Two of these hold a lithium battery up against the underside of a tray, inside a round housing.

- Battery: 96 wide, 44 high, 1.85 kg. A 2 mm rubber pad lies between it and the tray.
- A rubber tape, 1 mm thick and 25 wide, lies between strap and battery at the sides and below.
- Tray: flat underside, with captive M4 nuts at 62 mm either side of the battery's middle.
- Housing: bore radius 113, its axis 52 above the tray's underside. Nothing may touch the bore when the tray slides in.
- Load: the battery hanging, with jolts of 3 g in transport, shared by both straps.
- No sharp edge may reach the battery's soft case.
- Dry air; the battery comes out for replacement.

Four are needed a year.

The tight place is the lower corner, where the battery comes closest to the round bore. A flat metal band takes the least room there, so this is a hat section bent from 1 mm stainless sheet. Its outer corners stay about 1.9 mm clear of the bore.

Inside it is 98 wide, for the battery and two tapes, and 47 deep, for battery, pad and tape. The feet reach out to 70 mm from the middle, with 4.5 mm holes at 62.

At 3 g the battery pulls 54 N, which is 13.6 N on each of four legs. The foot carries that 12.5 mm from leg to screw: 170 N mm over 20 × 1² / 6 mm³ gives 51 MPa, well under the yield of 304. The band is 20 wide, so the 25 mm tape overlaps both cut edges and keeps them off the battery. The sheet is laser-cut and bent, flanges first.

The model, in CadQuery:

```python
"""Battery strap."""

import cadquery as cq

CLEAR = {3: 3.4, 4: 4.5, 5: 5.5}
BATTERY = (96, 204, 44)
BATTERY_PAD_T = 2
LINER_T = 1
STRAP_T = 1
STRAP_W = 20
STRAP_SCREW_X = 62
STRAP_END = 70
STRAP_HALF, STRAP_H = BATTERY[0] / 2 + LINER_T, BATTERY[2] + BATTERY_PAD_T + LINER_T

side, end = STRAP_HALF + STRAP_T, STRAP_END
strap = (
    cq.Workplane("XZ")
    .polyline([
        (-end, 0), (-STRAP_HALF, 0), (-STRAP_HALF, -STRAP_H),
        (STRAP_HALF, -STRAP_H), (STRAP_HALF, 0), (end, 0),
        (end, -STRAP_T), (side, -STRAP_T), (side, -STRAP_H - STRAP_T),
        (-side, -STRAP_H - STRAP_T), (-side, -STRAP_T), (-end, -STRAP_T),
    ])
    .close()
    .extrude(STRAP_W / 2, both=True)
)

# The sheet is bent with an inner radius of one thickness.
strap = strap.edges("|Y").edges("not (<X or >X)").edges("not (<Z or >Z)").fillet(STRAP_T)
strap = strap.edges("|Y").edges("not (<X or >X)").edges("<Z or >Z").fillet(2 * STRAP_T)

strap = (
    strap.copyWorkplane(cq.Workplane("XY"))
    .pushPoints([(-STRAP_SCREW_X, 0), (STRAP_SCREW_X, 0)])
    .hole(CLEAR[4], STRAP_T)
)

result = strap
```
